Each suspension arm of a tracked robot swings through 20 degrees on a fixed pin that stands out from the hull wall. Please design the pin. It wears, and must be renewable from outside.

Distances are from the wall's outer face. The wall is 3 mm thick and has a 16.4 mm hole for the pin. Behind it is an M16 nut, 13 mm thick, welded to the wall inside a cross tube. The arm's hub runs from 9 to 51 mm and holds two 20 mm flanged bushes, whose flanges are 30 mm across and add 1.5 mm at each end. A seal ring round each flange brings that to 34 mm. A washer held by an M8 bolt keeps the arm on, with 0.2 mm of end play.

At full bump the wheel pushes up with 2,200 N at 100 mm from the wall, and the damper pushes with 3,200 N down and 1,200 N fore and aft at 42.5 mm. Mud and water are constant. 800 a year.

A pin that runs in mud must resist both wear and rust, so I turn it from hardened and tempered stainless 420 hexagon bar. A plated pin would rust once the bush had worn through.

The shoulder stands 7.5 mm from the wall, where the inner bush's flange begins. Bending is highest in the middle of that bush, 16.5 mm out: 2,200 × 83.5 − 3,200 × 26 = 100,500 N mm upright and 1,200 × 26 = 31,200 N mm fore and aft, together about 135 MPa in the 19.96 mm journal.

The bar is 36 mm across flats. That backs the whole 34 mm seal ring, gives a broad seat on the wall, and takes a spanner when the pin is changed.

The M16 stud is 19 mm long, enough to pass wall and nut. A 13 mm neck lies within the wall's thickness, so the thread's run-out can't keep the shoulder from seating. The pin ends at 52.7 mm, 0.2 mm beyond the outer flange, so the washer clamps on the pin and the arm stays free. An M8 thread 16 mm deep takes its bolt.

The neck is the weakest section. At the wall the bending is 2,200 × 100 − 3,200 × 42.5 = 84,000 N mm upright and 1,200 × 42.5 = 51,000 N mm fore and aft, together 98,300 N mm. If the shoulder lifted, the neck would bear that alone, at about 456 MPa. So the pin must be tightened to 100 N m, which clamps it with about 100,000 / (0.2 × 16) = 31,000 N; the hexagon's seat stays shut from about 19,000 N.

The model, in build123d:

```python
"""Pivot stub. Turned from stainless hexagon bar. Its M16 stud goes through the wall into a weld nut in the cross tube, so that it can be renewed."""

from math import radians, tan
from build123d import *

ARM_HUB_L = 42
ARM_GAP = 9
BUSH_ID = 20
BUSH_FLANGE = (30, 1.5)
PIVOT_PLAY = 0.04
END_PLAY = 0.2
STUB_HEX = 36
STUB_THREAD = 16
STUB_STUD = 19
STUB_RELIEF = (13, 3)
COARSE = {2.5: 0.45, 3: 0.5, 4: 0.7, 5: 0.8, 6: 1, 8: 1.25, 10: 1.5, 12: 1.75, 16: 2}
TAP_DRILL = {4: 3.3, 6: 5, 8: 6.8, 10: 8.5, 12: 10.2}
LEAD = 0.5


def half_section(*points):
    """A closed (radius, z) outline, to be revolved about Z."""
    with BuildSketch(Plane.XZ) as sketch:
        Polygon(*points, align=None)
    return sketch.sketch


def blind_tap(size, depth):
    """Half section of a blind tapped hole that goes down from z = 0, with its countersink and the drill's point."""
    r, core, drilled = size / 2, TAP_DRILL[size] / 2, depth + 3 * COARSE[size]
    return [(0, 0), (r + LEAD, 0), (r, -LEAD), (r, -depth), (core, -depth), (core, -drilled), (0, -drilled - core / tan(radians(70)))]


def tapped_end(size, depth, z):
    """The same hole as the last points of a shaft's outline, whose end lies at z."""
    return [(r, z + down) for r, down in blind_tap(size, depth)[1:]]


STUB_SHOULDER = ARM_GAP - BUSH_FLANGE[1]
STUB_L = STUB_SHOULDER + ARM_HUB_L + 2 * BUSH_FLANGE[1] + END_PLAY
STUB_TAP = 16


def stub_outline():
    stud, neck, corner, journal = STUB_THREAD / 2, STUB_RELIEF[0] / 2, STUB_HEX * 0.6, (BUSH_ID - PIVOT_PLAY) / 2
    return [(neck, -STUB_STUD), (stud, stud - neck - STUB_STUD), (stud, -STUB_RELIEF[1]), (neck, -STUB_RELIEF[1]), (neck, 0), (corner, 0),
            (corner, STUB_SHOULDER), (journal, STUB_SHOULDER), (journal, STUB_L - LEAD), (journal - LEAD, STUB_L)]


with BuildPart() as stub:
    revolve(half_section((0, -STUB_STUD), *stub_outline(), *tapped_end(8, STUB_TAP, STUB_L)), Axis.Z)
    with BuildSketch():
        RegularPolygon(STUB_HEX / 2, 6, major_radius=False)
    extrude(amount=STUB_L, both=True, mode=Mode.INTERSECT)

result = stub.part
```
